When one leg of this dancing toy goes forward, the other must go back. A see-saw in the pelvis couples them. Design that see-saw.

Datum: its pivot axis, which runs fore and aft.

- Pivot: a greased ABS post, 7 mm across and 4.2 mm long, closed by a 9 mm washer.
- Each hip crank brings a fork, 3 mm thick, centred 12.5 mm to the side. Its jaws lie above and below, 6.1 mm apart, and open to the rear. Each fork tilts by ±10° about the hip's crosswise axis and moves 2.1 mm up and down.
- The pelvis has walls 14.3 mm to each side.
- The charging socket, 5 mm wide, passes over the middle of the see-saw. Its underside is 6 mm above the pivot axis.
- Worst load: 215 N at both forks at once, in the same direction, when a child shoves both feet one way.
- Lost motion shows as a wobble, so play must be small.
- One per robot, 200,000 a year.

The forks tilt about one axis and the see-saw about another, so flat ends would bind or ride on their edges. I put a 6 mm ball at each end, 12.5 mm from the pivot, with 0.1 mm of play in the jaws. The balls are cut flat to the body's 4 mm thickness. They are also cut off at 13.9 mm, because a whole ball would reach 15.5 mm and hit the pelvis wall.

Acetal slides well on the ABS post and moulds accurately. The mould parts through the middle of the balls.

The load sets the middle. At the 7.1 mm bore the body is 11.4 mm wide, and 215 N × 12.5 mm gives 2,690 N·mm. Over a section modulus of 65 mm³ that is about 41 MPa, which acetal bears. The rounded top reaches 5.7 mm above the axis and passes 0.3 mm under the charging socket, so the middle can't grow much wider. From there the arms taper to 4.6 mm at the balls, as the bending moment falls. Both ends of the bore have a lead-in for the post.

The model, in FreeCAD:

```python
"""Rocker. A see-saw with a ball for each crank's fork: one leg goes back when the other goes forward. It bears 25 N on each sole when both are pushed the same way."""

import math
import FreeCAD as App
import Part
from FreeCAD import Vector


LEAD_IN = 0.3
PIN_PLAY = 0.1  # of the pins and balls that hold the robot upright
ROCKER_T, ROCKER_W, ROCKER_NECK, ROCKER_ARM, ROCKER_END, ROCKER_POST_D, BALL_D = 4, 12.1, 4.6, 12.5, 13.9, 7, 6


def outline(z):
    """The closed line around the plate, with its two wide corners rounded."""
    radius = 6
    slope = math.atan2((ROCKER_W - ROCKER_NECK) / 2, ROCKER_ARM - 2)
    x = radius * math.sin(slope)
    y = ROCKER_W / 2 - x * math.tan(slope)
    crest = ROCKER_W / 2 - (radius / math.cos(slope) - radius)
    flank = [(x, y), (ROCKER_ARM - 2, ROCKER_NECK / 2), (ROCKER_ARM - 0.5, ROCKER_NECK / 2)]
    corners = flank + [(px, -py) for px, py in flank[::-1]]
    edges = []
    for side in (1, -1):
        edges += Part.makePolygon([Vector(side * px, side * py, z) for px, py in corners]).Edges
        edges.append(Part.Arc(Vector(side * x, -side * y, z), Vector(0, -side * crest, z), Vector(-side * x, -side * y, z)).toShape())
    return Part.Wire(edges)


def led_in(d, mouth, end):
    """A hole along Z with a lead-in chamfer at its mouth."""
    at, along = Vector(0, 0, mouth), Vector(0, 0, math.copysign(1, end - mouth))
    hole = Part.makeCylinder(d / 2, abs(end - mouth), at, along)
    return hole.fuse(Part.makeCone(d / 2 + LEAD_IN, d / 2, LEAD_IN, at, along))


box = Part.makeBox(2 * ROCKER_END, ROCKER_W, ROCKER_T, Vector(-ROCKER_END, -ROCKER_W / 2, -ROCKER_T / 2))
balls = [Part.makeSphere(BALL_D / 2, Vector(x, 0, 0)).common(box) for x in (-ROCKER_ARM, ROCKER_ARM)]
plate = Part.Face(outline(-ROCKER_T / 2)).extrude(Vector(0, 0, ROCKER_T))
rocker = plate.multiFuse(balls).removeSplitter()
for side in (1, -1):
    rocker = rocker.cut(led_in(ROCKER_POST_D + PIN_PLAY, side * ROCKER_T / 2, 0))

result = rocker.removeSplitter()
Part.show(result)
```
